Design the piston for a double-acting air cylinder with a 16 mm bore. Use its rear face as datum.

1. It travels between two soft stop pads 64 mm apart, each 15 mm outside and 10 mm inside. Travel must be 50 to 51 mm, measured before the pads give.
2. It fits a rod with a 4.97 mm seat and a 60 degree cone that widens to 5.97 mm at 13.04 mm from the datum. An M5 nut, 8 mm across flats, clamps it from the rear face with 2,200 N.
3. It carries a two-way seal, 16 x 10 x 2.3, and a split guide ring, 14 mm inside, 15.8 mm outside and 4 mm wide.
4. The pads strike it with up to 740 N. Air pressure is up to 1.0 MPa, with 1.5 MPa at proof.
5. No air may leak along the rod, and its metal must not touch the bore.

The travel fixes the length: 64 - 50.5 = 13.5 mm, in the middle of the band. Aluminium 6061-T6 keeps the moving mass low and bears the clamp, which a plastic piston would not. On the cone's 8.4 mm² the clamp gives 263 MPa before friction helps. That is close to the alloy's yield, so the tightening torque must be controlled.

Outside, grooves and bore are turned in one chucking, which keeps both rings true to the rod. The parted end is faced afterwards.

The countersink opens to 6.5 mm, so the rod's cone seats wholly inside it and closes the leak path. The guide groove is 14 mm across and 4.3 mm wide, near the rear. The seal groove is 10 mm across and 2.5 mm wide, near the front. At 15.5 mm outside, the metal lies 0.15 mm below the guide ring's surface.

The model, in CadQuery:

```python
"""Piston."""

import cadquery as cq

BORE = 16
STROKE = 50
TRAVEL = STROKE + 0.5  # pad to pad: the middle of the stroke's band, +1/0
BARREL_L = 82
SPIGOT_L = 7
LEAD_IN = 0.3  # chamfer at both outer rims and at the bore's rear mouth
PAD_H = 3.5
PAD_SEAT = 1.5
CONE_ANGLE = 30  # half the angle of the rod's conical shoulder, which seats and seals in the piston
PISTON_D, PISTON_BORE = 15.5, 5
PISTON_L = BARREL_L - 2 * (SPIGOT_L + PAD_H - PAD_SEAT) - TRAVEL
CONE_MOUTH = 6.5  # countersink for the rod's shoulder
GUIDE_GROOVE_D, GUIDE_GROOVE_W, GUIDE_GROOVE_AT = 14, 4.3, 2  # from the rear face
PACKING_GROOVE_D, PACKING_GROOVE_W, PACKING_GROOVE_AT = 10, 2.5, 8.5


def ring(inner_d, outer_d, start, length):
    """A groove or a plain ring."""
    return cq.Workplane("XY", origin=(0, 0, start)).circle(outer_d / 2).circle(inner_d / 2).extrude(length)


piston = (
    cq.Workplane("XY")
    .circle(PISTON_D / 2)
    .extrude(PISTON_L)
    .edges("%CIRCLE")
    .chamfer(LEAD_IN)
    .cut(ring(GUIDE_GROOVE_D, BORE, GUIDE_GROOVE_AT, GUIDE_GROOVE_W))
    .cut(ring(PACKING_GROOVE_D, BORE, PACKING_GROOVE_AT, PACKING_GROOVE_W))
    .faces("<Z")
    .workplane(origin=(0, 0, 0))
    .cskHole(PISTON_BORE, PISTON_BORE + 2 * LEAD_IN, 90)
    .faces(">Z")
    .workplane(origin=(0, 0, PISTON_L))
    .cskHole(PISTON_BORE, CONE_MOUTH, 2 * CONE_ANGLE)
)

result = piston
```
